A cable chain stands in an upright guide beside a robot's column. The guide is two separate aluminium sheets, and something has to hold them together at two heights without getting in the chain's way. That is this part: 24 a year.

Measure from the chain's middle plane and the sheets' front edges. The inner faces of the sheets are 38 mm either side. The sheet toward the column is 3 mm thick, the other 5 mm, and both run 107 mm back. The chain fills the first 50 mm behind the front edges, and it enters and leaves at the back, which must stay open. The column's side face is 105 mm from the middle plane.

The column accelerates at 5.5 m/s² front to back, so the chain and its leads, about 3 kg, lean on the front with some 20 N. Someone may also bump the guide.

With the back open for the chain, the tie has to go round the front: a flat U, laser-cut from 8 mm 5052 sheet, which welds to the aluminium walls. A folded strap would need two bends held to the walls' spacing; a cut slot has that spacing already.

The slot is 84 mm wide, 41 on one side of the chain's plane and 43 on the other, because the walls differ in thickness. It is 45 mm deep, so each wall has that length to weld along. Nothing reaches inside the walls. The front bar is 18 mm wide and backs the chain; for 20 N that is ample.

The outer leg is 10 mm wide. The leg toward the column is 63 mm wide and ends 1 mm short of the column's face. It touches nothing in normal use, but when the guide is bumped it closes that gap and leans on the column before the thin sheet bends far.

The model, in build123d:

```python
"""Guide strap."""

from build123d import *

COLUMN_W = 180
LIFT_CHAIN_X = 195
GUIDE_GAP = 76
GUIDE_T = 3
GUIDE_OUT_T = 5
STRAP_T = 8


def outline(points, radius=0):
    """A closed outline with rounded corners, as a sketch."""
    turning = sum(a[0] * b[1] - a[1] * b[0] for a, b in zip(points, [*points[1:], points[0]]))
    with BuildSketch(mode=Mode.PRIVATE) as sketch:
        Polygon(*(points if turning > 0 else points[::-1]), align=None)
        if radius:
            fillet(sketch.vertices(), radius)
    return sketch.sketch


inner, wall, reach = GUIDE_GAP / 2 + GUIDE_T, GUIDE_GAP / 2 + GUIDE_OUT_T, LIFT_CHAIN_X - COLUMN_W / 2 - 1
with BuildPart() as part:
    with BuildSketch():
        add(outline([(-reach, -18), (wall + 10, -18), (wall + 10, 45), (-reach, 45)], 4))
        with Locations((-inner, 0)):
            Rectangle(inner + wall, 45, align=Align.MIN, mode=Mode.SUBTRACT)
    extrude(amount=STRAP_T)

result = part.part
```
